- Bottom plate of a one-person flying platform's centre frame; electrics stand on it. 60 a year; rain, wet grass.
- Datum: plate centre, x sideways, y rearward, mm.
- Walls above: x ±290; y ±345, bevelled 45° beyond x ±150.
- Arms on the diagonals: M8 at 115 and 335 out, 51 either side; 4.3 kN per outer root, shared with a deck above.
- Posts Ø35 (±80,±310), clamps M5 at ±24; 3 kN each at landing.
- M5: bulkheads (±165,±286); tray (0/±120,0/±220, not centre); earth (118,240).
- M4: panels (±277,0/±140); sockets 22×46 passing through (±252,±37), y±29; contactors (±195,±37), x±33; converters (±91,−237), y±26; battery (0,−314), x±30; charger (0,234), ±80,±22; avionics (±56,±36); rangefinder below (140,−262), x±16, with lead.
- M3 boards: (0,±168), ±30,±12.5; (±35,−229), ±28.5,±22.
- End covers, 3.5 mm screws: (0,±337), (±170,±313).

Nearly all of this is a hole pattern, so I cut it by laser from 3 mm 6061-T6 and paint it. No tooling is needed, and a changed unit costs only a changed file. The outline is 580 × 690 mm with 140 mm corner cuts, following the walls.

The arm roots and posts pull in the plate's plane and across it. I therefore keep full metal round their screws and take weight out elsewhere: eight 74 mm holes under the arms, where no unit stands, save 8 × 4301 × 3 mm³, or 0.28 kg.

Post holes are 36.5 mm, so the clamps locate the posts and the plate doesn't. Board standoffs and the outer clamp nuts are pressed into 4.2 and 6.4 mm holes, because nobody can hold a loose nut there once the frame is closed. The sockets drop through openings with 0.3 mm play each side. Seven 6 mm drains let out water that gets in.

The part in build123d (millimetres):

```python
"""Floor plate."""

import math
from build123d import *

ROTOR_XY = 825
ROTOR_R = ROTOR_XY * math.sqrt(2)
PLATE_T = 3
CLEAR = {3: 3.4, 4: 4.5, 5: 5.5, 6: 6.6, 8: 9.0}
CLINCH_HOLE = {3: 4.2, 4: 5.4, 5: 6.4}
CLAMP_U = (110, -110, -395)                     # along the arm, from the rotor's axis
DOWEL_R = (115, ROTOR_R + CLAMP_U[0])
ROOT_R = (DOWEL_R[0], 335)
ROOT_SCREW_X = 51
POST_X = 80
POST_Y = 310
POST_D = 35
POST_HOLE = POST_D + 1.5
FLANGE_SCREW = 24
FLANGE_HOLE = 6
DECK_X, DECK_Y, DECK_CORNER = 290, 345, 140
PANEL_SCREW_IN = 13
PANEL_SCREW_Y = (-140, 0, 140)
BULKHEAD_Y = 274
BULKHEAD_END_X = 165
BULKHEAD_SCREW_X = [side * x for side in (1, -1) for x in (POST_X - FLANGE_SCREW, POST_X + FLANGE_SCREW, BULKHEAD_END_X)]
BULKHEAD_SCREW_IN = POST_Y - FLANGE_SCREW - BULKHEAD_Y
DRAIN_D = 6
COVER_SCREWS = [(-170, -313), (0, -DECK_Y + 8), (170, -313)]
RAIL_Y = (-220, 0, 220)
STANDOFF_X = (-120, 0, 120)
STANDOFF_AT = [(x, y) for x in STANDOFF_X for y in RAIL_Y if (x, y) != (0, 0)]
SOCKET_X = 252
SOCKET_Y = 37
SOCKET_BODY = (22, 46)
SOCKET_SCREW = 29
CONTACTOR_X = 195
CONTACTOR_SCREW = 33
CONVERTER_AT = (91, -237)
CONVERTER_SCREW = 26
BACKUP_Y = -314
BACKUP_SCREW = 30
CHARGER_Y = 234
CHARGER_SCREW = (80, 22)
RANGER_AT = (140, -262)
RANGER_SCREW = 16
EARTH_AT = (118, 240)
WAY_D = 8
HUB_BOARD_Y = 168
HUB_BOARD_SCREW = (30, 12.5)
POWER_BOARD_AT = (35, -229)
POWER_BOARD_SCREW = (28.5, 22)
BOX_SCREW = (56, 36)
QUADRANTS = [(1, 1), (-1, 1), (-1, -1), (1, -1)]


def polar(radius, angle):
    return radius * math.cos(math.radians(angle)), radius * math.sin(math.radians(angle))


def corners(x, y, about=(0, 0)):
    return [(about[0] + sx * x, about[1] + sy * y) for sx, sy in QUADRANTS]


def pair(x=0, y=0, about=(0, 0)):
    return [(about[0] + s * x, about[1] + s * y) for s in (1, -1)]


def on_arm(radius, aside, angle=45):
    """A place beside an arm's axis, seen from above."""
    along, side = polar(radius, angle), polar(aside, angle + 90)
    return along[0] + side[0], along[1] + side[1]


def turned(points):
    """The points of one half, and the same turned half round to the other."""
    return [(s * x, s * y) for s in (1, -1) for x, y in points]


POSTS = corners(POST_X, POST_Y)
ROOT_SCREWS = [on_arm(r, v, 45 + 90 * k) for k in range(4) for r in ROOT_R for v in (-ROOT_SCREW_X, ROOT_SCREW_X)]
FLANGE_SCREWS = [p for post in POSTS for p in corners(FLANGE_SCREW, FLANGE_SCREW, post)]
FLANGE_NUTS = [(x, y) for x, y in FLANGE_SCREWS if abs(y) > POST_Y]  # the inner screws have their nuts in the bulkheads
BULKHEAD_SCREWS = turned([(x, BULKHEAD_Y + BULKHEAD_SCREW_IN) for x in BULKHEAD_SCREW_X])
PANEL_SCREWS = turned([(DECK_X - PANEL_SCREW_IN, y) for y in PANEL_SCREW_Y])
SOCKETS, CONTACTORS = corners(SOCKET_X, SOCKET_Y), corners(CONTACTOR_X, SOCKET_Y)
CONVERTERS = [(s * CONVERTER_AT[0], CONVERTER_AT[1]) for s in (-1, 1)]
POWER_BOARDS = [(s * POWER_BOARD_AT[0], POWER_BOARD_AT[1]) for s in (-1, 1)]
FLOOR_UNIT_SCREWS = [*(p for at in SOCKETS for p in pair(y=SOCKET_SCREW, about=at)), *(p for at in CONTACTORS for p in pair(CONTACTOR_SCREW, about=at)),
                     *(p for at in CONVERTERS for p in pair(y=CONVERTER_SCREW, about=at)), *pair(BACKUP_SCREW, about=(0, BACKUP_Y)),
                     *corners(*CHARGER_SCREW, (0, CHARGER_Y)), *corners(*BOX_SCREW)]
RANGER_SCREWS = pair(RANGER_SCREW, about=RANGER_AT)
BOARD_SCREWS = [*turned(corners(*HUB_BOARD_SCREW, (0, -HUB_BOARD_Y))), *(p for at in POWER_BOARDS for p in corners(*POWER_BOARD_SCREW, at))]
DRAINS = [(0, 0), *corners(240, 110), *pair(y=BULKHEAD_Y - 6)]


def holes(points, d):
    """Round holes in the sketch that is being drawn."""
    with Locations(*points):
        Circle(d / 2, mode=Mode.SUBTRACT)


def flat(sketch, t):
    with BuildPart() as part:
        extrude(sketch, t)
    return part.part


def frame_plan():
    """What deck and floor have in common."""
    with BuildSketch() as plan:
        Rectangle(2 * DECK_X, 2 * DECK_Y)
        chamfer(plan.vertices(), DECK_CORNER)
        fillet(plan.vertices(), 10)
        holes(POSTS, POST_HOLE)
        holes(ROOT_SCREWS, CLEAR[8])
        holes(FLANGE_NUTS, CLINCH_HOLE[5])
        holes(BULKHEAD_SCREWS, FLANGE_HOLE)
        holes(PANEL_SCREWS, CLEAR[4])
        holes(turned(COVER_SCREWS), CLEAR[4])
    return plan.sketch


with BuildSketch() as plan:
    add(frame_plan())
    holes([*STANDOFF_AT, EARTH_AT], CLEAR[5])
    holes([*FLOOR_UNIT_SCREWS, *RANGER_SCREWS], CLEAR[4])
    holes(BOARD_SCREWS, CLINCH_HOLE[3])
    holes([RANGER_AT], WAY_D)
    holes(DRAINS, DRAIN_D)
    holes([*corners(130, 130), *corners(190, 190)], 74)  # under the arms, outside the bays of the electrics
    with Locations(*SOCKETS):
        RectangleRounded(SOCKET_BODY[0] + 0.6, SOCKET_BODY[1] + 0.6, 4, mode=Mode.SUBTRACT)

result = flat(plan.sketch, PLATE_T)
```
